Mounting end of a vacuum joint actuator; 20 a year. Stations run rearward from the mounting face.

- Host: 44 H7 bore, 3 deep; four M4 on a 67 square. Its face covers the rest.
- Output bearings: 30 outside, 17 bore, stations 3 to 17, pressed forward by a 38.8 ring with six M2 screws on 34.5.
- Front retainer: 38.98 diameter, -2.5 to 2; it receives those screws.
- Gear ring: 50 diameter, 29 to 33.5, six M3 on 44. A 35.7 cup turns ahead of it.
- Barrel: 79 outside, 63 bore, front face at 14; four M3 threads on 71, on the square's diagonals (45 degrees and on); one 2 mm dowel on 71 at 292.5 degrees. It also centres on the ring's last 2 mm.
- Loads: 8.3 N m peak, 24 N m momentary; 300 N sideways at -7.5; 300 N forward.
- -40 to 80 °C; steel bearings and gear must stay coaxial; low mass.

The bearings and gear ring must share one axis over 120 K, so both seats are in this piece. Titanium grade 2 follows steel closely: the 30 mm bore shifts about 0.003 mm over 60 K, where aluminium would shift 0.024 mm.

It is turned from both sides, then squared and drilled. The bearing bore and the 2 mm deep ring seat open rearward, so both are ground in one setting. The bore ends at 16.7, leaving the bearings 0.3 proud, so the clamp ring bears on them alone. A 1 mm lip takes their thrust, backed by the retainer.

An 80 mm square plate, 4.5 thick, carries the M4 holes. Behind it a 79.5 collar runs to the barrel. The M3 heads sink 3.5 deep, because the host covers the face. A 62.9 spigot only guides the barrel, with 0.1 of play, until the ring centres it.

The model, in FreeCAD:

```python
"""Front flange."""

import FreeCAD as App
import Part
from FreeCAD import Vector
from math import cos, hypot, radians, sin

EDGE = 0.3  # broken edge and lead-in
FIT = 0.02  # play of a plain spigot, off the shaft; the pilots that centre the gear and the rotor are H6/h6 at their nominal size
CLAMP_GAP = 0.3  # left under a clamp, so that it bears on the bearing alone
PITCH = {2: 0.4, 2.5: 0.45, 3: 0.5, 5: 0.8}
CLEAR = {2: 2.4, 2.5: 2.7, 3: 3.4, 4: 4.5}
DOWEL_D = 2
DOWEL_HOLE = 3.5
DOWEL_PLAY = 0.1
FLANGE_W, FLANGE_T, FLANGE_CORNER = 80, 4.5, 6.5
MOUNT_SQUARE, MOUNT_BOLT = 67, 4  # four M4 bolts of the host
PILOT_D, PILOT_H = 44, 2.5  # pilot for an H7 bore of the host
COLLAR_D, BARREL_AT = 79.5, 14
BODY_PCD, FLANGE_SCREWS, FLANGE_SINK_D, FLANGE_SINK = 71, (45, 135, 225, 315), 6.5, 3.5
RETAINER_D = 39
OUTPUT_AT = -3
OUT_BEARING = (17, 30, 7, 20.9, 26.1)  # 71903: bore, outside, width, inner ring, outer ring's bore
NUT_L = 6
RETAINER_L = 4.5
RETAINER_PCD = 34.5
OUT_LIP_D = 27
OUT_FLANGE_L = 5.5
OUT_BEARING_AT = OUTPUT_AT + NUT_L
OUT_CLAMP_AT = OUT_BEARING_AT + 2 * OUT_BEARING[2]
RING_D = 50
RING_T = 4.5
RING_PCD = 44
GEAR_L = 11
GEAR_ROOM_D = 39
GEAR_CASE_D = 55
RING_SEAT = 2
LEAD_IN_L, LEAD_IN_PLAY = 6, 0.1  # this spigot of the flange only guides the barrel until the ring finds its seat in it
SIX = range(0, 360, 60)
CUP_AT = OUT_CLAMP_AT + OUT_FLANGE_L
RING_AT = CUP_AT + GEAR_L - RING_T
BARREL_BORE = 63
FRONT_DOWEL = 292.5
RETAINER_SEAT_AT, GEAR_ROOM_AT, FLANGE_END = RETAINER_L - PILOT_H, OUT_CLAMP_AT - CLAMP_GAP, RING_AT + RING_SEAT
FLANGE_OUTSIDE = [
    (PILOT_D - FIT, -PILOT_H, 0.5), (PILOT_D - FIT, 0), (COLLAR_D, 0), (COLLAR_D, BARREL_AT, EDGE),
    (BARREL_BORE - LEAD_IN_PLAY, BARREL_AT), (BARREL_BORE - LEAD_IN_PLAY, BARREL_AT + LEAD_IN_L, 0.5),
    (GEAR_CASE_D, BARREL_AT + LEAD_IN_L), (GEAR_CASE_D, FLANGE_END, 0.5)]
FLANGE_INSIDE = [
    (RETAINER_D, -PILOT_H, EDGE), (RETAINER_D, RETAINER_SEAT_AT), (OUT_LIP_D, RETAINER_SEAT_AT), (OUT_LIP_D, OUT_BEARING_AT),
    (OUT_BEARING[1], OUT_BEARING_AT), (OUT_BEARING[1], GEAR_ROOM_AT, EDGE), (GEAR_ROOM_D, GEAR_ROOM_AT), (GEAR_ROOM_D, RING_AT, EDGE),
    (RING_D, RING_AT), (RING_D, FLANGE_END, EDGE)]
RING_TAP = 6.3


def polar(radius, angle):
    return radius * cos(radians(angle)), radius * sin(radians(angle))


def ring(pcd, angles, z=0):
    """Points on a pitch circle."""
    return [Vector(*polar(pcd / 2, angle), z) for angle in angles]


def broken(corners):
    """The (diameter, z) points of a closed profile, with its chamfers put in."""
    points = []
    for before, here, after in zip(corners[-1:] + corners[:-1], corners, corners[1:] + corners[:1]):
        if len(here) == 2:
            points.append(here)
            continue
        for other in (before, after):
            share = here[2] / hypot((other[0] - here[0]) / 2, other[1] - here[1])
            points.append((here[0] + (other[0] - here[0]) * share, here[1] + (other[1] - here[1]) * share))
    return points


def half_section(outside, inside):
    """The face to revolve about z."""
    points = [Vector(d / 2, 0, z) for d, z in broken(outside + inside[::-1])]
    return Part.Face(Part.makePolygon(points + points[:1]))


def drilled(points, d, depth):
    """A hole from each point; a negative depth runs toward -z."""
    way = Vector(0, 0, 1 if depth > 0 else -1)
    return [Part.makeCylinder(d / 2, abs(depth), point, way) for point in points]


def tapped(points, d, depth):
    """A blind thread, drilled 1.5 pitches deeper."""
    core_depth = depth + 1.5 * PITCH[d] * (1 if depth > 0 else -1)
    return drilled(points, d, depth) + drilled(points, d - PITCH[d], core_depth)


def countersunk(points, d):
    """A 90 degree cone of that diameter at each point, along +z."""
    return [Part.makeCone(d / 2, 0, d / 2, point) for point in points]


def flange_outline():
    a = FLANGE_W / 2
    b = a - FLANGE_CORNER
    corners = [(a, -b), (a, b), (b, a), (-b, a), (-a, b), (-a, -b), (-b, -a), (b, -a)]
    points = [Vector(x, y, 0) for x, y in corners]
    return Part.Face(Part.makePolygon(points + points[:1]))


part = flange_outline().extrude(Vector(0, 0, FLANGE_T))
part = part.cut(Part.makeCylinder((COLLAR_D - 1) / 2, FLANGE_T))
body = half_section(FLANGE_OUTSIDE, FLANGE_INSIDE).revolve(Vector(0, 0, 0), Vector(0, 0, 1), 360)
part = part.fuse(body).removeSplitter()

mount = [Vector(x, y, 0) for x in (-MOUNT_SQUARE / 2, MOUNT_SQUARE / 2) for y in (-MOUNT_SQUARE / 2, MOUNT_SQUARE / 2)]
part = part.cut(drilled(mount, CLEAR[MOUNT_BOLT], FLANGE_T))
part = part.cut(countersunk(mount, CLEAR[MOUNT_BOLT] + 2 * EDGE))

screws = ring(BODY_PCD, FLANGE_SCREWS)
part = part.cut(drilled(screws, CLEAR[3], BARREL_AT))
part = part.cut(drilled(screws, FLANGE_SINK_D, FLANGE_SINK))

part = part.cut(drilled(ring(RETAINER_PCD, SIX, RETAINER_SEAT_AT), CLEAR[2], GEAR_ROOM_AT - RETAINER_SEAT_AT))
part = part.cut(tapped(ring(RING_PCD, SIX, RING_AT), 3, -RING_TAP))
part = part.cut(drilled(ring(BODY_PCD, [FRONT_DOWEL], BARREL_AT), DOWEL_D + DOWEL_PLAY, -DOWEL_HOLE))

result = part.removeSplitter()
Part.show(result)
```
